- This is the right-hand wall of a floor sweeper's frame; it carries a drive wheel and half the roller. Places are (y, z) in mm from the floor under the drive axle, y rearward.
- Stands on the floor plate (top z 120, ahead of y −294). Cross members end at x −230: bulkhead at y −43, filter deck at z 383 to 388, which widens past this wall behind y 173, and a 30 mm tube at y −345, z 370.
- Roller arm runs outside, from x −238.5. Its pivot bush, 24 across, sits at (−330, 185); its 44 mm bearing housing moves from (−166, 88) to (−147, 132).
- Wheel block: M8 at (±26, 123) and (0, 104). Wheel load 420 N at x −291, three times that on bumps. A 15 mm brake knob at (0, 83) is pulled from inside.
- Lift actuator: M5, 46 × 40 about (−215, 268), 90 N.
- Skirt: M5 at z 54, y −267, −207, −127, −67. Door bracket: M5 at (−81, 80) and (−81, 130).
- Cables cross at (−150, 345) in a 26 mm grommet. Their clips push into 5.5 mm holes, from outside at (−30, 260) and (0, 178), from inside at (−345, 288).
- 1,000 a year.

The wheel sets the thickness. Its 420 N acts 56 mm outside the plate, so 23.5 N m bends it. If 150 mm of the plate's length shares that, less two 9 mm bolt holes, 5 mm plate sees 43 MPa, or 130 on a threefold bump. S235 yields at 235; the spread is to be tested. The same 5 mm takes the M5 threads for actuator and door bracket, and leaves 3.5 mm to the moving arm.

It stays flat, so one laser cut makes outline and holes. The bush seat at the pivot is reamed in line with its opposite number after welding, because welding pulls the plates.

A 50 mm wide slot lets the bearing housing travel. The slot is straight, while the housing swings on a 190 mm radius and bows 1.5 mm out of line. A 48 mm slot would leave 0.5 mm at mid-travel, which play in the arm and the tolerances of the cut can use up; 50 mm leaves 1.5 mm. The lower edge steps: z 120 where it stands on the floor plate, 45 along the roller so that the skirt can hang below, and 28 around the wheel. At the rear, a 5 mm step at y 173 sits over the wider part of the filter deck. The brake knob gets a 17 mm hole.

CAD program (FreeCAD, mm):

```python
"""Right side plate, drawn flat: x is the machine's y, y its height z. z = 0 is the outer face, at the machine's x -235."""

import math
import FreeCAD as App
import Part
from FreeCAD import Vector

CHIN_Z = 120
BAY_Z = 388
WHEEL_R = 83
PLATE = 5
SHEET = 3
FRAME_FRONT_Y = -360
PLATE_FOOT_Z = 45
ROOF_Z = BAY_Z - PLATE
CHAMBER_Y = (-291, -43)
CLAMP_BOLTS = [(-26, 123), (26, 123), (0, 104)]
ROLLER_AT = (-160, 100)
LIFT_PIVOT = (-330, 185)
LIFT_ANGLE = 10.5
DROP_ANGLE = 4
SHAFT_D = 20
HOUSING_D = 44
ROD_PIN = (-215, 163)
ACTUATOR_FOOT = (46, 40)
ACTUATOR_FOOT_Z = 105
SKIRT_SCREW_Z = 54
SIDE_SKIRT_SCREWS = (-100, -40, 40, 100)
DOOR_BRACKET_Z = 105
DOOR_BRACKET_SCREWS = (-81, 25)
HUB_CLIPS = [(-30, 260), (0, 178)]
BRUSH_CLIP = (-345, 288)
Z = Vector(0, 0, 1)
SIDES = (1, -1)


def sin(a):
    return math.sin(math.radians(a))


def cos(a):
    return math.cos(math.radians(a))


def outline(corners):
    """A face from corners (u, v) or (u, v, radius)."""
    points = [Vector(c[0], c[1], 0) for c in corners]
    stops = []
    for k, corner in enumerate(corners):
        point = points[k]
        if len(corner) < 3:
            stops.append([point])
            continue
        come = (point - points[k - 1]).normalize()
        go = (points[(k + 1) % len(points)] - point).normalize()
        r = corner[2]
        reach = r * math.tan(come.getAngle(go) / 2)
        middle = point + (go - come).normalize() * (math.hypot(r, reach) - r)
        stops.append([point - come * reach, middle, point + go * reach])
    edges = []
    for stop, following in zip(stops, stops[1:] + stops[:1]):
        if len(stop) == 3:
            edges.append(Part.Arc(*stop).toShape())
        edges.append(Part.LineSegment(stop[-1], following[0]).toShape())
    return Part.Face(Part.Wire(edges))


def slot(a, b, w):
    """A face of a round-ended slot between the centres a and b."""
    a, b = Vector(*a, 0), Vector(*b, 0)
    along = (b - a).normalize() * (w / 2)
    across = Z.cross(along)
    return Part.Face(Part.Wire([
        Part.LineSegment(a - across, b - across).toShape(),
        Part.Arc(b - across, b + along, b + across).toShape(),
        Part.LineSegment(b + across, a + across).toShape(),
        Part.Arc(a + across, a - along, a - across).toShape(),
    ]))


def pad(face, start, end):
    """Extrudes a face between two levels."""
    return face.translated(Vector(0, 0, start)).extrude(Vector(0, 0, end - start))


def holes(places, d, start=-20, end=20):
    return [Part.makeCylinder(d / 2, end - start, Vector(x, y, start)) for x, y in places]


def swung(point, pivot, angle):
    """A point (y, z) turned about the pivot."""
    u, v = point[0] - pivot[0], point[1] - pivot[1]
    return pivot[0] + u * cos(angle) - v * sin(angle), pivot[1] + u * sin(angle) + v * cos(angle)


def grid(size, centre=(0, 0)):
    return [(centre[0] + i * size[0] / 2, centre[1] + j * size[1] / 2) for i in SIDES for j in SIDES]


CHAMBER_MIDDLE = sum(CHAMBER_Y) / 2
SIDE_SKIRT_HOLES = [(CHAMBER_MIDDLE + y, SKIRT_SCREW_Z) for y in SIDE_SKIRT_SCREWS]
DOOR_BRACKET_HOLES = [(DOOR_BRACKET_SCREWS[0], DOOR_BRACKET_Z + k * DOOR_BRACKET_SCREWS[1]) for k in SIDES]
ACTUATOR_HOLES = grid(ACTUATOR_FOOT, (ROD_PIN[0], ROD_PIN[1] + ACTUATOR_FOOT_Z))
FLANK_PORT, FLANK_PORT_D, RELEASE_D = (-150, 345), 26, 15


def swept(point):
    """The lowest and the highest place of a point of the roller arms."""
    return swung(point, LIFT_PIVOT, -DROP_ANGLE), swung(point, LIFT_PIVOT, LIFT_ANGLE)


front = CHAMBER_Y[0] - SHEET
plate = pad(outline([
    (FRAME_FRONT_Y, CHIN_Z), (front, CHIN_Z), (front, PLATE_FOOT_Z, 3), (-52, PLATE_FOOT_Z, 4), (-40, 28, 4), (100, 28, 6), (132, ROOF_Z, 4), (173, ROOF_Z), (173, BAY_Z),
    (200, BAY_Z), (200, 408, 6), (160, 428, 20), (-305, 428, 20), (FRAME_FRONT_Y, 390, 6)]), 0, PLATE)

cuts = [pad(slot(*swept(ROLLER_AT), HOUSING_D + 6), -1, PLATE + 1)]  # the housing's path bows 1.5 out of the straight slot
cuts += holes([LIFT_PIVOT], SHAFT_D + 4)
cuts += holes(CLAMP_BOLTS, 9)
cuts += holes([(0, WHEEL_R)], RELEASE_D + 2)
cuts += holes(DOOR_BRACKET_HOLES, 5)
cuts += holes([*SIDE_SKIRT_HOLES, *HUB_CLIPS, BRUSH_CLIP], 5.5)
cuts += holes([FLANK_PORT], FLANK_PORT_D)
cuts += holes(ACTUATOR_HOLES, 5)

result = plate.cut(cuts)
Part.show(result)
```
